Stairs, gravel and wet floors are what this endless track must grip, under one side of a 33 kg robot. It is built on a bought polyester carcass, 102 mm wide, 2 mm thick and 2,088 mm round, with 42 evenly spaced 30 mm holes, and runs round two 171.5 mm wheels 609.6 mm apart and a 92 mm idler 797.8 mm ahead of the rear axle and 129.25 mm above it. The wheels have eleven windows, 17 mm along the track and 20 mm across, on its centreline; the idler has a groove 20 mm wide and 10.5 mm deep, and the rail between the road rollers clears the track's inner face by 10.5 mm. The rear wheel pulls with up to 173 N; 80 tracks are needed a year.

Eighty tracks a year with 69 cleats and lugs each justify a mould, as fixing them singly would cost far more labour. Natural rubber is pressed onto the carcass, which sits on the mould's cores and keeps the rubber from shrinking. The carcass carries the pull and stays bare on the inside.

Each lug grows from one of the carcass's holes, so it bears on the hole's edge and doesn't rely on the bond alone. It is 9 mm high, which leaves 1.5 mm under the rail. At the inner face it measures about 11 × 15 mm, 2.5 to 3 mm clear of the window all round. Even if one lug takes all 173 N, its root shears at about 1 MPa.

The belt is 6 mm thick, with 27 chevron cleats 7 mm high. Their flanks have 9° of draft measured along the track, or 7.6° square to the slanting flank, which helps them leave the mould. Shallow 4 mm dimples mark cleats and belt.

The part in CadQuery (millimetres):

```python
"""Track. The origin lies on the ground, midway between the axles and on the track's centreline; x points to the rear, y up (AXLE_Z and IDLER_Z are heights along y) and z across the track."""

import math
import cadquery as cq

WHEELBASE, WHEEL_D = 609.6, 171.5
TRACK_W = 102
BELT_T = 6
TRACK_SAG_R = 13500
CARCASS_T, CARCASS_HOLE = 2, 30  # the belt's two plies, bare on the inside as on conveyor belting
CARCASS_OUT = CARCASS_T / 2
CLEATS, CLEAT_H, CLEAT_W, CLEAT_SWEEP, CLEAT_START = 27, 7, 12, 33, 1
CLEAT_DRAFT = 9
LUGS, LUG_H, LUG_FOOT, LUG_TIP = 42, 9, (12, 16), (3, 5)
STUD_D, STUD_DEEP, CLEAT_STUDS, LUG_STUDS = 4, 0.6, (-43, -22, 0, 22, 43), (-6, 6)
AXLE_Z = CLEAT_H + BELT_T + WHEEL_D / 2
IDLER_X = -493
IDLER_Z = 228
IDLER_D = 92


def polar(r, angle):
    return cq.Vector(r * math.cos(math.radians(angle)), r * math.sin(math.radians(angle)), 0)


def heading(v):
    return math.degrees(math.atan2(v.y, v.x))


def track_runs():
    """The track's inner face, clockwise from the idler's top: (length, start, normal's angle, curvature) of each arc and straight."""
    idler, rear, front = cq.Vector(IDLER_X, IDLER_Z, 0), cq.Vector(WHEELBASE / 2, AXLE_Z, 0), cq.Vector(-WHEELBASE / 2, AXLE_Z, 0)
    r, big, span = IDLER_D / 2, WHEEL_D / 2, rear - idler
    a, b = TRACK_SAG_R + r, TRACK_SAG_R + big
    leave = heading(span) + math.degrees(math.acos((a * a + span.Length ** 2 - b * b) / (2 * a * span.Length)))
    meet = heading(idler + polar(a, leave) - rear)
    nose = heading(idler - front) + math.degrees(math.acos((big - r) / (idler - front).Length)) - 360
    arc = lambda centre, radius, a0, a1: (radius * math.radians(a0 - a1), centre + polar(radius, a0), a0, 1 / radius)
    return [(TRACK_SAG_R * math.radians(meet - leave), idler + polar(r, leave), leave, -1 / TRACK_SAG_R), arc(rear, big, meet, -90),
            (WHEELBASE, rear + polar(big, -90), -90, 0), arc(front, big, -90, nose),
            ((idler + polar(r - big, nose) - front).Length, front + polar(big, nose), nose, 0), arc(idler, r, nose, leave - 360)]


TRACK_RUNS = track_runs()
TRACK_L = sum(run[0] for run in TRACK_RUNS)


def track_point(s, out=0):
    """The point s along the track and out from its inner face, and the angle of its normal."""
    s %= TRACK_L
    for length, start, normal, bend in TRACK_RUNS:
        if s <= length + 1e-6:
            angle = normal - math.degrees(s * bend)
            on = start + (polar(1 / bend, angle) - polar(1 / bend, normal) if bend else polar(s, normal - 90))
            return on + polar(out, angle), angle
        s -= length


def along_carcass(share):
    """How far along the inner face a share of the carcass's length ends: what is evenly spaced so stays so as the belt bends."""
    left, s = share * (TRACK_L + 2 * math.pi * CARCASS_OUT), 0
    for length, _, _, bend in TRACK_RUNS:
        stretch = 1 + CARCASS_OUT * bend
        if left <= length * stretch:
            return s + left / stretch
        left, s = left - length * stretch, s + length


CLEAT_MIDDLES = [k * TRACK_L / CLEATS + CLEAT_START for k in range(CLEATS)]
LUG_MIDDLES = [along_carcass(k / LUGS) for k in range(LUGS)]
LUG_PLACES = [track_point(s) for s in LUG_MIDDLES]


def track_block(out, width):
    """All that lies inside the line out from the track's inner face."""
    start = track_point(0, out)[0]
    face, s = cq.Workplane("XY", origin=(0, 0, -width / 2)).moveTo(start.x, start.y), 0
    for length, _, _, bend in TRACK_RUNS:
        b, c = [track_point(s + f * length, out)[0] for f in (0.5, 1)]
        face = face.threePointArc((b.x, b.y), (c.x, c.y)) if bend else face.lineTo(c.x, c.y)
        s += length
    return face.close().extrude(width)


def track_band(inner, outer, width):
    """A closed band between two lines out from the track's inner face."""
    return track_block(outer, width).cut(track_block(inner, width))


def across_track(point, angle):
    """A plane on the track with x along it and z outward."""
    return cq.Plane(origin=point, xDir=polar(1, angle - 90), normal=polar(1, angle))


def track_cleats():
    def chevron(out):
        flank, tip, half = CLEAT_W / 2 + (BELT_T + CLEAT_H / 2 - out) * math.tan(math.radians(CLEAT_DRAFT)), CLEAT_SWEEP / 2, TRACK_W / 2
        return [(-tip - flank, 0), (tip - flank, -half), (tip + flank, -half), (flank - tip, 0), (tip + flank, half), (tip - flank, half)]

    top = BELT_T + CLEAT_H + 1
    cleats = [
        cq.Workplane(across_track(*track_point(middle)))
        .polyline(chevron(0)).close()
        .workplane(offset=top)
        .polyline(chevron(top)).close()
        .loft(ruled=True)
        .val()
        for middle in CLEAT_MIDDLES
    ]
    return track_band(BELT_T / 2, BELT_T + CLEAT_H, 2 * TRACK_W).intersect(cq.Workplane().newObject(cleats))


def at_places(shape, places):
    return cq.Workplane().newObject([shape.val().moved(place) for place in places])


LUG_LOCATIONS = [cq.Location(across_track(*place)) for place in LUG_PLACES]


def track_lugs():
    lug = (
        cq.Workplane("XY", origin=(0, 0, 1))
        .rect(*LUG_FOOT)
        .workplane(offset=-LUG_H - 1)
        .rect(*LUG_TIP)
        .loft(ruled=True)
    )
    return at_places(lug, LUG_LOCATIONS)


def track_studs():
    studs, top = [], BELT_T + CLEAT_H
    for middle in CLEAT_MIDDLES:
        plane = across_track(*track_point(middle))
        for z in CLEAT_STUDS:
            s, ahead = middle, CLEAT_SWEEP * (2 * abs(z) / TRACK_W - 0.5)
            for _ in range(6):
                s += 0.8 * (ahead - plane.toLocalCoords(track_point(s, top)[0]).x)
            studs.append((s, top, z))
    between_cleats = [s for s in LUG_MIDDLES if min(abs(s - middle + CLEAT_SWEEP / 2 - 4) for middle in CLEAT_MIDDLES) > CLEAT_W]
    studs += [(s, BELT_T, z) for s in between_cleats if s > 0 for z in LUG_STUDS]
    return [cq.Location(cq.Vector(0, 0, z)) * cq.Location(across_track(*track_point(s, out))) for s, out, z in studs]


def make_track_carcass():
    # it carries the belt's pull; each lug's root fills a hole in it and bears on that hole's edge
    hole = cq.Workplane("XY").cylinder(2 * BELT_T, CARCASS_HOLE / 2)
    return track_band(0, CARCASS_T, TRACK_W).cut(at_places(hole, LUG_LOCATIONS))


stud = cq.Workplane("XY").cylinder(2 * STUD_DEEP, STUD_D / 2)

result = (
    track_band(0, BELT_T, TRACK_W)
    .union(track_cleats())
    .union(track_lugs())
    .cut(at_places(stud, track_studs()))
    .cut(make_track_carcass())
)
```
